This part closes the lower end of a spring balancer's can, guides its rod and holds up its spring. Heights count from the can's lower end, upward into the can.
- The can is a steel tube, 200 mm outside and 186 mm inside. The joint is permanent.
- The coil spring is 180 mm outside and 140 mm inside. Its ground end rests 10 mm up, and it must stay centred.
- The spring presses down with 2.7 to 11.1 kN, once per stroke of the robot's arm.
- A 25 mm rod slides through the middle in a bronze bush, 32 mm outside and 30 mm long.
- At the shortest setting, the eye on the rod comes to 30 mm below the can's end.
- 3,000 are needed a year.

One turned piece of S355 does all three jobs, and it can be welded to the can.

A flange of 200 mm across and 12 mm thick lies under the can's end, flush with its outside, where the weld runs. It leaves 18 mm to the rod's eye at the shortest setting. A spigot of 185.6 mm enters the can by 10 mm and centres the piece before welding; its top is the spring's seat.

Under the spring the plate is therefore 22 mm thick. The spring's mean circle is only 20 mm inside the weld. As a strip held at the weld, the plate bends most there, where only the 12 mm flange is left: 22 N/mm × 20 mm × 6 / 12² = about 18 MPa, which is little for S355.

The weld alone holds the spring's 11.1 kN. The flush sides leave no corner for a fillet, and a plain 1 mm chamfer on the flange's upper edge would open only 1 mm of the can's 7 mm wall to the weld. That edge therefore has a bevel of 6 mm × 45°. The can stands on the 1 mm land that is left inside it, and the root run melts this land, so that the weld goes through the whole wall onto the spigot. The weld then bends with 22 N/mm × 20 mm × 6 / 7² = 54 MPa at most.

A raised centre of 138 mm, 8 mm high, keeps the spring in place with 1 mm of room all round. It also brings the 32 mm bore to 30 mm, so the bush is held over its whole length.

CAD program (CadQuery, mm):

```python
"""Gland. z points up into the can, but z = 0 lies 670 mm above the can's lower end."""

import cadquery as cq

LEAD = 1  # lead-in chamfer

CAN_D, CAN_BORE, CAN_TOP, CAN_BOTTOM = 200, 186, -95, -682
CAN_ENDS = (CAN_BOTTOM + 12, CAN_TOP - 10)
SPRING_SEAT = CAN_BOTTOM + 22
SPRING_D = 180
SPRING_WIRE = 20
WELD_BEVEL = 6  # at 45 degrees; the can's wall of 7 stands on the land inside it

SPIGOT_D = CAN_BORE - 0.4
PILOT_D = SPRING_D - 2 * SPRING_WIRE - 2
BORE_D = 32
TOP = CAN_BOTTOM + 30

# (diameter, z), up the outside and down the bore
profile = [
    (CAN_D - 2 * LEAD, CAN_BOTTOM),
    (CAN_D, CAN_BOTTOM + LEAD),
    (CAN_D, CAN_ENDS[0] - WELD_BEVEL),
    (CAN_D - 2 * WELD_BEVEL, CAN_ENDS[0]),
    (SPIGOT_D, CAN_ENDS[0]),
    (SPIGOT_D, SPRING_SEAT - LEAD),
    (SPIGOT_D - 2 * LEAD, SPRING_SEAT),
    (PILOT_D, SPRING_SEAT),
    (PILOT_D, TOP - LEAD),
    (PILOT_D - 2 * LEAD, TOP),
    (BORE_D + 2 * LEAD, TOP),
    (BORE_D, TOP - LEAD),
    (BORE_D, CAN_BOTTOM + LEAD),
    (BORE_D + 2 * LEAD, CAN_BOTTOM),
]

result = (
    cq.Workplane("XZ")
    .polyline([(d / 2, z) for d, z in profile])
    .close()
    .revolve(360, (0, 0, 0), (0, 1, 0))
)
```
